A sprung lever on the front of a pipetting head rocks without notice and can pinch a finger. It needs a warning that a user sees before reaching in.

- Place: the lever's flat front face, anodised aluminium, 11.8 mm wide. Measured from its lower end, the face is flat up to 102 mm, where a rounded edge begins.
- Three screws hold another piece to the lever's lower end. Their heads, 4.5 mm in diameter, reach up to 16.3 mm and must stay free for a key.
- The lever moves 2.5 degrees, close beside a fixed block, so nothing may stand out past its edges.
- Wiped often with 70 % ethanol, at 18 to 28 °C.
- Wanted: 150 a year, fitted by hand.

The warning should be as large as the lever allows, and stay on under ethanol. Yellow self-adhesive PET film, 0.2 mm thick, withstands the wiping and stands out against the head. Laser cutting gives the outline without a die.

It is 10.5 mm wide on a face of 11.8, which leaves 0.65 mm on each side for placing it by hand without overhang. Its 78 mm of height fit between the screw heads and the rounded top edge: stuck on from 23 to 101 mm, it leaves almost 7 mm above the heads for the key. The corners have a radius of 1.5 mm, because a cloth catches and lifts square ones.

Left blank, the film would tell nobody of the pinch by its colour alone. It therefore carries a black print: the crushed-hand sign W024 of ISO 7010, 9 mm wide, and along the strip the words KEEP FINGERS CLEAR in capitals 3 mm high, together about 60 of the 78 mm. A clear PET film over the print keeps the ethanol off the ink; the 0.2 mm include it.

The model, in build123d:

```python
"""Lever label, without its print (W024 and KEEP FINGERS CLEAR, black, under clear film). The origin is the middle of its glued side, 62 mm above the lower end of the lever's face; y points up the lever."""

from build123d import *

FILM = 0.2
w = 10.5
h = 78

with BuildPart() as p:
    with BuildSketch():
        RectangleRounded(w, h, 1.5)
    extrude(amount=FILM)

result = p.part
```
